Needed: the left side panel of a small outdoor vehicle. It keeps dirt and water spray off the equipment behind it.

Positions in mm: y rearward from the vehicle's middle, z from the floor.
- Screw posts end 328.8 from the centreline; the panel may not stand beyond 332.
- M4 screws at z 461, y -313 and 355, and at z 325, y -225 and 274.
- The body's ends are at y ±375. End panels there reach to 292.4 from the centreline.
- Above: a soft strip, 2 mm when squeezed, under a cover whose edge is at z 481.
- Separate corner covers fill z 351 to 432, forward of y -250 and behind y 307.
- Between the wheels, the panel hangs to about z 310.
- A 58 mm fuse holder at y 32, z 388 must be reachable. Its round lid has six M4 screws on a 104 mm circle.
- The deck under the fuse holder has its top at z 350 and its edge 328 from the centreline.
- 60 a year.

The panel carries no load beyond its own weight and a hand's push, so 1.21 mm DC01 is enough. It is cut flat by laser, folded twice and painted.

The upper band runs the full 750 mm. Its ends are folded inward by 37 mm, so the body's upper corners are closed by one piece and the band is stiffened. Its top edge at z 479 leaves 2 mm for the squeezed strip.

Below z 432 the panel is cut back to 0.6 mm from the corner covers. These come off without it. A skirt from y -246 to 295 continues down to z 310.

Screw holes are 5 mm for M4, which takes up small errors of the welded posts. An 84 mm opening leaves 13 mm for fingers above the fuse holder and at its sides, where its cap is gripped; below it the deck leaves only 9 mm. Around it, six 5.4 mm holes take pressed-in nuts, because sheet this thin can't hold a thread.

The part in FreeCAD (millimetres):

```python
"""Left panel. x outward from the body's side; y and z as on the vehicle."""

import math

import FreeCAD as App
import Part
from FreeCAD import Vector

SKIN = 1.21
PANEL_SCREW, PANEL_CLEAR, GAP = 4, 5, 0.6  # panels: screws, their holes, joints
CLINCH_HOLE = {3: 4.2, 4: 5.4}  # seats of self-clinching nuts
POST_HOLES = (368, 415, 461, 503)
BODY_X, BODY_Y, PANEL_LOW, SEAM_Z, SKIRT_Z, FOLD_R = 330, 375, 351, 480, 310, 2
SKIRT_Y, SKIRT_SCREWS, SKIRT_SCREW_Z = (-246, 295), (-225, 274), 325
RETURN_X = 293
HATCHES_TOP = 432
CORNER_Y = (-250, 307)
SIDE_POSTS_Y = (-313, 355)
SERVICE_Y = 32
SERVICE_Z = 388
SERVICE_PCD = 104


def block(x, y, r):
    """Block from the returns' ends out to x and to y on both sides, its two outward upright edges rounded."""
    box = Part.makeBox(x - back, 2 * y, SEAM_Z - 1 - GAP - HATCHES_TOP, Vector(back, -y, HATCHES_TOP + GAP))
    edges = [e for e in box.Edges if e.BoundBox.ZLength > 1 and abs(e.CenterOfMass.x - x) < 0.01]
    return box.makeFillet(r, edges)


def hole(y, z, r):
    return Part.makeCylinder(r, SKIN, Vector(0, y, z), Vector(-1, 0, 0))


back = RETURN_X - BODY_X
panel = block(0, BODY_Y, FOLD_R + SKIN).cut(block(-SKIN, BODY_Y - SKIN, FOLD_R))

points = [(CORNER_Y[0] + GAP, HATCHES_TOP + 2), (CORNER_Y[0] + GAP, PANEL_LOW), (SKIRT_Y[0], PANEL_LOW), (SKIRT_Y[0], SKIRT_Z), (SKIRT_Y[1], SKIRT_Z),
          (SKIRT_Y[1], PANEL_LOW), (CORNER_Y[1] - GAP, PANEL_LOW), (CORNER_Y[1] - GAP, HATCHES_TOP + 2)]
outline = Part.makePolygon([Vector(0, y, z) for y, z in points + points[:1]])
panel = panel.fuse(Part.Face(outline).extrude(Vector(-SKIN, 0, 0))).removeSplitter()

holes = [hole(y, POST_HOLES[2], PANEL_CLEAR / 2) for y in SIDE_POSTS_Y]
holes += [hole(y, SKIRT_SCREW_Z, PANEL_CLEAR / 2) for y in SKIRT_SCREWS]
holes.append(hole(SERVICE_Y, SERVICE_Z, 42))
for i in range(6):
    angle = math.radians(30 + 60 * i)
    holes.append(hole(SERVICE_Y + SERVICE_PCD / 2 * math.cos(angle), SERVICE_Z + SERVICE_PCD / 2 * math.sin(angle),
                      CLINCH_HOLE[PANEL_SCREW] / 2))

result = panel.cut(holes)
Part.show(result)
```
